On the left of our crawler's hull, seen from the front, the lower front end of a scissor lift rolls back and forth. Design the piece that guides it and stops it at both ends.

Datum: the hull's top, over the front axle; y rearward, x outward from the centreline.
- Roller: 10 in diameter, axis 12 up, travelling from y -95.6 to 50.7. Its flange faces outward at x 48.1; a washer closes its other end at x 53.
- A link swings at x 48 to 52. At its lowest, its underside is 28 up at y 61 and 18 up at y 96.
- Hull side cover: M4 threads at x 63.5, y -20, 15, 50 and 85. The cover reaches x 68, and its flat top starts at y -34.
- A guard arm, 8 wide over the same screws, lies 4 above the hull from y -100 to 96, with an M4 thread in its underside at y -88.

At the lower stop the roller can push with 300 N. Silt and water. 300 a year.

An angle section does both jobs: a flat foot under the guard arm and an upright web for the roller. I mill it from 6061 bar and anodise it.

The web is 4 mm thick, so it fits between flange and washer with side play. Its slot is 10.25 mm high and 156.4 mm long, which is the 146.3 mm travel plus the roller and 0.1 mm. The slot's ends are the stops. The front one has 4.3 mm of metal: 300 N in the middle of a 10.25 mm span bends it with about 62 MPa. That counts its ends as merely supported, since the thin strip over the slot hardly clamps the upper one; 6061-T6 yields at about 275 MPa.

The web is 22 mm high and ends at y 61, just past the slot, where the link still clears it by 6 mm. Behind that only the foot goes on, to reach the last screw. A 7 mm fillet joins the two.

The foot fills the 4 mm under the arm and shares its four screws. The nose stands 71 mm ahead of the cover's flat top, so a fifth hole lets it hang from the arm.

CAD program (FreeCAD, mm):

```python
"""Left rail. It lies at negative x: outward is -x here."""

import math
import FreeCAD as App
import Part
from FreeCAD import Vector

CLEAR = {2: 2.4, 2.5: 2.9, 3: 3.4, 4: 4.5, 5: 5.5, 6: 7}
PLAY = 0.1  # end float
TYRE_D = 200
AXLE_Z = TYRE_D / 2
HULL_X = 57
HULL_Z = 41
COVER_T = 11
COVER_X = HULL_X + COVER_T
LINK = 250
LINK_T = 4
LIFT_RISE = 100
LIFT_Y, LIFT_Z = 144, 153  # the driven shaft
LIFT_RANGE = (-7, 44.5)  # 161 mm of stroke
LIFT_ANGLE = math.degrees(math.asin(LIFT_RISE / LINK))
SPAN, SPAN_LOW, SPAN_HIGH = (LINK * math.cos(math.radians(LIFT_ANGLE + a)) for a in (0, *LIFT_RANGE))
BUSH_FLANGE = 1
SLIDE_ROLLER = (5, 10, 5.5, 15)
SLOT = SLIDE_ROLLER[1] + 0.25
LINK_PLAY = 0.4  # at each end of the centre bushes and foot rollers: the widths across the scissor scatter by 0.6 in all
INNER_X = 42.7
OUTER_X = INNER_X + LINK_T + BUSH_FLANGE + LINK_PLAY
HULL_TOP = AXLE_Z + HULL_Z
RAIL_T, RAIL_HIGH, RAIL_FRONT, RAIL_BACK = 4, 22, -105, 61
RAIL_SCREW_Y = -88  # the nose of each rail hangs on its guard arm
GUARD_X = 63.5
ARM_HEEL = -100
ARM_BACK = 96
ARM_SCREWS_Y = [-20 + 35 * k for k in range(4)]


def broken(corners):
    """The points of a polygon; a third number chamfers that corner."""
    points = []
    for k, (u, v, *size) in enumerate(corners):
        if not size:
            points.append((u, v))
            continue
        for other in (corners[k - 1], corners[(k + 1) % len(corners)]):
            far = math.dist((u, v), other[:2])
            points.append((u + (other[0] - u) * size[0] / far, v + (other[1] - v) * size[0] / far))
    return points


def slot_face(x, y, z, length, width):
    """A slot along y, centred on a point; length is over its round ends."""
    r = width / 2
    y0, y1 = y - length / 2 + r, y + length / 2 - r
    a, b = Vector(x, y0, z - r), Vector(x, y1, z - r)
    c, d = Vector(x, y1, z + r), Vector(x, y0, z + r)
    return Part.Face(Part.Wire([
        Part.LineSegment(a, b).toShape(),
        Part.Arc(b, Vector(x, y1 + r, z), c).toShape(),
        Part.LineSegment(c, d).toShape(),
        Part.Arc(d, Vector(x, y0 - r, z), a).toShape(),
    ]))


def make_right_rail():
    """Its origin is on the hull's top, over the front axle. The ends of the slot stop the lift."""
    corners = broken([(RAIL_FRONT, 0, 5), (ARM_BACK, 0), (ARM_BACK, RAIL_T), (RAIL_BACK, RAIL_T), (RAIL_BACK, RAIL_HIGH, 4), (RAIL_FRONT, RAIL_HIGH, 4)])
    points = [Vector(OUTER_X, y, z) for y, z in corners]
    web = Part.Face(Part.makePolygon(points + points[:1])).extrude(Vector(RAIL_T, 0, 0))
    inner_corner = Vector(OUTER_X + RAIL_T / 2, RAIL_BACK, RAIL_T)
    web = web.makeFillet(7, [e for e in web.Edges if e.CenterOfMass.distanceToPoint(inner_corner) < 0.01])
    slot = slot_face(OUTER_X, LIFT_Y - (SPAN_LOW + SPAN_HIGH) / 2, LIFT_Z - HULL_TOP, SPAN_LOW - SPAN_HIGH + SLIDE_ROLLER[1] + PLAY, SLOT)
    web = web.cut(slot.extrude(Vector(RAIL_T, 0, 0)))

    flange = Part.makeBox(COVER_X - OUTER_X, ARM_BACK - ARM_HEEL, RAIL_T, Vector(OUTER_X, ARM_HEEL, 0))
    rail = web.fuse(flange).removeSplitter()
    for y in (RAIL_SCREW_Y, *ARM_SCREWS_Y):
        rail = rail.cut(Part.makeCylinder(CLEAR[4] / 2, RAIL_T + 2, Vector(GUARD_X, y, -1)))
    return rail


right = make_right_rail()
result = right.mirror(Vector(0, 0, 0), Vector(1, 0, 0))
Part.show(result)
```
